On a prosthetic hand worked by the wrist, five moving cords cross the bare skin between the hand's shell and the forearm cuff. This part keeps skin and cords apart.

Datum: the wrist axis, with x toward the fingers, y toward the thumb and z out of the back.
- The shell's rear edge lies at x = 4. A recess under it runs forward to x = 13.3, 44.6 mm wide about y = -4.5; its roof is curved to R120 across the hand, with the crest at z = 14.1.
- The cuff's rim starts at x = -17, with its underside at z = 18.5. Padding inside it, 3 mm thick, starts at x = -24; its underside curves down at the sides, to z = 6 at y = 25 and y = -25.
- The cords are 1 mm thick. The fingers' four rise from z = 16 at the shell to z = 26 at x = -20, between y = -8 and 4. The thumb's rises from y = 20.8, z = 12.7 at the shell to y = 5.5, z = 26 at x = -20.
- From this position the hand bends back by 30°, all day long.
- Sweat must be able to dry.
- 400 a year.

The part has to fold with the skin thousands of times and weigh on nothing, so I take soft foam, 2 mm thick, cut from sheet and curved warm to the R120 of its recess.

It is 34 mm long. The front 9 mm are glued under the shell's edge, and the rear end reaches x = -21, which is 4 mm under the cuff's rim and, in this position, short of the padding. With the hand bent back by 30° the shell's edge comes about 7 mm back, and the rear end slides some 4 mm in under the padding, whose underside at z = 15.5 lies above it in the middle. On the little finger's side the flap's rear corner reaches y = -25 there and is drawn at z = 12, above the padding's underside. The tilted shell presses this soft corner down toward the skin, but whether it slips under the padding or catches must be tried on the first hand; if it catches, the corner must be cut to R22, which keeps it within y = -17 there. The width of 44 mm covers the fingers' four cords with at least 13 mm to spare on each side. Alone it would miss the thumb's: it ends at y = 17.5, 3.3 mm short of where that cord leaves the shell, so the cord's first 7 mm would run over bare skin. So the flap widens on the thumb's side to y = 25, which is 4.2 mm past the cord, from x = 3 back to x = -5, and slants in from there to the edge of the 44 mm at x = -11, with R3 at both outer corners; the glued front keeps the width of its recess. Behind x = -2 the cord runs over the 44 mm, and a wider rear end could catch on the padding. Its top lies at z = 14.1, below the fingers' cords where they enter the shell, and on the same curve the widened part lies at z = 11.4 under the thumb's.

Corners of R9 leave no point to curl up or dig in. For the sweat there are 85 holes of 1.5 mm in staggered rows at 4 mm pitch, so 2.5 mm of foam stays between neighbours and the sheet doesn't tear along a row. The widened part has none, but no spot on it lies more than 6 mm from a hole or an edge. One more hole rounds the notch ahead of it, so that no tear starts there as the foam folds.

The model, in FreeCAD, has R9 at all four corners of the 44 mm width:

```python
"""Wrist flap. Perforated foam, glued under the shell's rear edge.

The origin is the crest of the flap's outside at half its length. From the wrist axis it lies at x = -4, y = -4.5, z = 14.1.
"""

import FreeCAD as App
import Part
from FreeCAD import Vector
from math import cos, degrees, pi, radians, sin

FLAP = 2
FLAP_LENGTH = 34
FLAP_WIDTH = 44
FLAP_CORNER = 9
FLAP_CURVE = 120
WIDENING = [(7, 19.5), (7, 29.5), (-1, 29.5), (-9, 19.5)]  # under the thumb's cord, seen from above; its inner side overlaps the flap
WIDENING_CORNER = 3
VENT, VENT_PITCH, VENT_ROWS, VENT_COLUMNS = 1.5, 4, 9, 9  # the holes are no finer than foam can be cut


def end_point(distance, angle):
    """A point on the flap's low x end, at a distance from the axis of its curve and an angle from the y direction."""
    a = radians(angle)
    return Vector(-length / 2, distance * cos(a), distance * sin(a) - radius)


def on_curve(places, thickness, radius):
    """Where points of a blank lie once it is curved about X, with the crest of its outside at the origin."""
    middle = radius - thickness / 2
    return [App.Placement(Vector(x, 0, -radius), App.Rotation(Vector(1, 0, 0), -degrees(y / middle)))
            * App.Placement(Vector(0, 0, middle), App.Rotation()) for x, y in places]


def vent_places():
    return [((row - (VENT_ROWS - 1) / 2) * VENT_PITCH * cos(pi / 6), (column - (VENT_COLUMNS - 1 + row % 2) / 2) * VENT_PITCH)
            for row in range(VENT_ROWS) for column in range(VENT_COLUMNS + row % 2)]


length = FLAP_LENGTH
width = FLAP_WIDTH
thickness = FLAP
corner = FLAP_CORNER
radius = FLAP_CURVE
vent = VENT
places = vent_places() + [(WIDENING[0][0], FLAP_WIDTH / 2)]  # the last one rounds the notch ahead of the widening

# A curved sheet, wider than the flap and its widening
inner = radius - thickness
sheet_wire = Part.Wire([
    Part.Arc(end_point(radius, 70), end_point(radius, 90), end_point(radius, 110)).toShape(),
    Part.makeLine(end_point(radius, 110), end_point(inner, 110)),
    Part.Arc(end_point(inner, 110), end_point(inner, 90), end_point(inner, 70)).toShape(),
    Part.makeLine(end_point(inner, 70), end_point(radius, 70)),
])
sheet = Part.Face(sheet_wire).extrude(Vector(length, 0, 0))

# The widening's outline, as a prism through the sheet
points = [Vector(x, y, -length / 2) for x, y in WIDENING]
widening = Part.Face(Part.makePolygon(points + points[:1])).extrude(Vector(0, 0, length))
outer_y = max(y for x, y in WIDENING)
widening = widening.makeFillet(WIDENING_CORNER, [
    e for e in widening.Edges
    if abs(e.Length - length) < 0.01 and abs(e.CenterOfMass.y - outer_y) < 0.01])

# The flap's outline, as a block with radial ends that reaches past both sides of the sheet
half = degrees(width / 2 / (radius - thickness / 2))
reach = 5 * thickness
points = [
    end_point(radius - reach, 90 - half),
    end_point(radius + reach, 90 - half),
    end_point(radius + reach, 90 + half),
    end_point(radius - reach, 90 + half),
]
flap = Part.Face(Part.makePolygon(points + points[:1])).extrude(Vector(length, 0, 0))
flap = flap.makeFillet(corner, [e for e in flap.Edges if abs(e.Length - 2 * reach) < 0.01])

foam = sheet.common(flap.fuse(widening))

hole = Part.makeCylinder(vent / 2, 2 * thickness, Vector(0, 0, -thickness))
foam = foam.cut([hole.transformed(place.toMatrix()) for place in on_curve(places, thickness, radius)])

result = foam
Part.show(result)
```
